Each corner of a robot's chassis needs a raised seat for a swivel caster. Datum: the swivel axis at floor level; -x and -y point to the robot's middle; mm.

- Caster: top plate at z = 100, 60 square, four M6 at ±22. The wheel sweeps R64.7 below it.
- Base plate: top at z = 40, ending 67 inboard of the axis on both sides. Nothing may reach further than 93 inboard.
- A post to the upper plate stands on the seat at (-43, -43), M6.
- The front cover's lug is screwed up from below at (25, -50), M4.
- A 10 mm drain tube passes at (36, -82).

Neighbouring corners are mirror images of each other. Worst load is 490 N upward, anywhere within 25 of the axis. The floor is mopped daily. 8,000 a year.

With four corners in two hands, the first aim is one part number. The bracket is symmetric about its diagonal, with the M4 hole and the drain's clearance doubled, so turning it serves every corner.

It is laser-cut S355, 3.04 mm, bent and powder coated. A shelf at z = 100 stands on two webs, each 87 mm wide, with feet turned inboard onto the base plate. The webs' faces stand 67 mm from the axis and clear the wheel by 2.3. The feet end at 92.

The load can lie 50 mm outside the line through the webs' outer ends. The post, on the other side of that line, keeps the shelf from tipping. The shelf then bends to 490 x 50 over a 134 x 3.04 section: 119 MPa, a third of yield.

Clinch nuts M6 in shelf and feet let every screw be driven from below. A 50 x 26 window opens each web.

The part in FreeCAD (millimetres):

```python
"""Caster bracket. About the swivel's axis; it is symmetric about its diagonal, so one piece serves all four corners."""

import FreeCAD as App
import Part
from FreeCAD import Vector

SHEET = 3.04
BEND_R = 3.2
CLEAR = {2.9: 3.4, 3: 3.4, 3.5: 4, 4: 4.5, 5: 5.5, 6: 6.6, 8: 9}
CLINCH_HOLE = {3: 4.2, 4: 5.4, 6: 8.7}
DRAIN = (224.1, 76)
DRAIN_D = 10
CASTER = (188, 158)
CASTER_H = 100
CASTER_HOLES = 44
CASTER_ROOM, CASTER_OVER, CASTER_WEB_FROM, CASTER_FEET = 67, 33, -54, (-38, 20)
CASTER_FOOT_L, CASTER_FOOT_HOLE = 22, 12  # the feet end 92 inboard of the axis, within the 93 allowed
BASE_Z = 37
BASE_TOP = BASE_Z + SHEET
POST_IN = 43
CHEEK_LUG = (CASTER[0] + CASTER_OVER - 8, CASTER[1] - 50)


def corners(x, y):
    return [(x, y), (x, -y), (-x, y), (-x, -y)]


def edges_at(shape, centres):
    return [e for e in shape.Edges if any(e.CenterOfMass.distanceToPoint(c) < 0.01 for c in centres)]


def drill(z, spots, d, depth=8):
    """Cylinders to cut holes with, depth to each side of the level z."""
    return [Part.makeCylinder(d / 2, 2 * depth, Vector(x, y, z - depth)) for x, y in spots]


def cut_out(centre, length, width, radius, depth=8):
    """Block to cut a window with, depth to each side of the centre along X."""
    block = Part.makeBox(2 * depth, length, width, centre - Vector(depth, length / 2, width / 2))
    return block.makeFillet(radius, [e for e in block.Edges if e.BoundBox.XLength > depth])


def mirrored(shape):
    """The shape on the other side of the bracket's diagonal."""
    return shape.mirror(Vector(0, 0, 0), Vector(1, -1, 0))


CASTER_BOLTS = corners(CASTER_HOLES / 2, CASTER_HOLES / 2)
CASTER_FOOT = -CASTER_ROOM - SHEET - CASTER_FOOT_HOLE
CASTER_FOOT_HOLES = [spot for along in CASTER_FEET for spot in ((CASTER_FOOT, along), (along, CASTER_FOOT))]

web, low, high = -CASTER_ROOM - SHEET / 2, BASE_TOP + SHEET / 2, CASTER_H + SHEET / 2
middle = (CASTER_OVER + CASTER_WEB_FROM) / 2

# the leg: foot, web and top, folded from one sheet
half = SHEET / 2
foot_end = web - half - CASTER_FOOT_L
section = [
    (foot_end, low - half),
    (web + half, low - half),
    (web + half, high - half),
    (CASTER_OVER, high - half),
    (CASTER_OVER, high + half),
    (web - half, high + half),
    (web - half, low + half),
    (foot_end, low + half),
]
outline = Part.makePolygon([Vector(x, CASTER_WEB_FROM, z) for x, z in section + section[:1]])
leg = Part.Face(outline).extrude(Vector(0, CASTER_OVER - CASTER_WEB_FROM, 0))
inside = [Vector(web - half, middle, low + half), Vector(web + half, middle, high - half)]
outside = [Vector(web + half, middle, low - half), Vector(web - half, middle, high + half)]
leg = leg.makeFillet(BEND_R, edges_at(leg, inside))
leg = leg.makeFillet(BEND_R + SHEET, edges_at(leg, outside))

bracket = leg.fuse(mirrored(leg)).removeSplitter()
upright = edges_at(bracket, [Vector(at, at, high) for at in (CASTER_OVER, CASTER_WEB_FROM)])
bracket = bracket.makeFillet(4, upright)

cheek, drain = [(x - CASTER[0], y - CASTER[1]) for x, y in (CHEEK_LUG, DRAIN)]
holes = drill(low, CASTER_FOOT_HOLES, CLINCH_HOLE[6])
holes += drill(low, [drain, drain[::-1]], DRAIN_D + 2)
holes += drill(high, CASTER_BOLTS, CLINCH_HOLE[6])
holes += drill(high, [(-POST_IN, -POST_IN)], CLEAR[6])
holes += drill(high, [cheek, cheek[::-1]], CLINCH_HOLE[4])
window = cut_out(Vector(web, middle, (low + high) / 2), 50, 26, 10)

result = bracket.cut(holes + [window, mirrored(window)])
Part.show(result)
```
